A drone's hexagonal body has two level plates, 40 mm apart, and six arm roots between them. This wall closes the front gap between two roots against dust and spray mist.

From the body's centre, the wall's mid-plane lies at 156 mm. The two neighbouring arm axes run out at 30 degrees to either side of its normal, and each root is 36 mm wide. Both plates have two slots for the wall, 30 x 1.7 mm with round ends, centred 32 mm either side of its middle. The upper plate is 1.5 mm thick, the lower one 2 mm, and nothing may stand proud of either.

It carries no flight load. The fitter should be able to stand it in place and forget it until the upper plate goes on. Low mass matters. We need 200 a year.

With no load to carry, the wall can be light: 1.5 mm phenolic laminate, at about half the density of aluminium, routed from sheet. It needs no coating against damp.

The panel is 40 mm high, to fill the space between the plates, and 137.1 mm long. That leaves 0.3 mm at each end beside the arm roots, measured at the inner face, where the space is shortest.

Two tabs on each long edge hold it, so it takes no screws. They are 25 mm long in 30 mm slots and stand out 1.5 mm: flush above and 0.5 mm short below. The slots' spare length leaves room for 1.1 mm radii at the tabs' roots, where a brittle laminate would otherwise crack. Small 0.3 mm chamfers take off the tabs' sharp corners, which would chip.

CAD program (CadQuery, mm):

```python
"""Front wall, drawn flat: x runs along it, y up and z outward. The origin is the middle of its inner face, 155.25 mm from the body's centre."""

import math
import cadquery as cq

ARMS = 6
ARM_STEP = 360 / ARMS
SHEET = 1.5
DECK_GAP = 40
EDGE = 0.3
FRONT_WALL_R = 156
TAB_AT, TAB_L, TAB_ROOT = 32, 25, 1.1
WALL_END_GAP = 0.3
ROOT_W = 36


def wall(r):
    """A wall at r from the centre: it reaches from one arm root to the next, with two tabs on each long edge."""
    half = math.radians(ARM_STEP / 2)
    length = 2 * ((r - SHEET / 2) * math.tan(half) - ROOT_W / 2 / math.cos(half) - WALL_END_GAP)
    return (
        cq.Workplane("XY")
        .rect(length, DECK_GAP)
        .extrude(SHEET)
        .pushPoints([(-TAB_AT, 0), (TAB_AT, 0)])
        .rect(TAB_L, DECK_GAP + 2 * SHEET)
        .extrude(SHEET)
        .edges("|Z")
        .filter(lambda e: abs(e.Center().y) < DECK_GAP / 2 + 0.01 and abs(e.Center().x) < TAB_AT + TAB_L)
        .fillet(TAB_ROOT)
        .edges("|Z")
        .filter(lambda e: abs(e.Center().y) > DECK_GAP / 2 + SHEET - 0.01)
        .chamfer(EDGE)
    )


result = wall(FRONT_WALL_R)
```
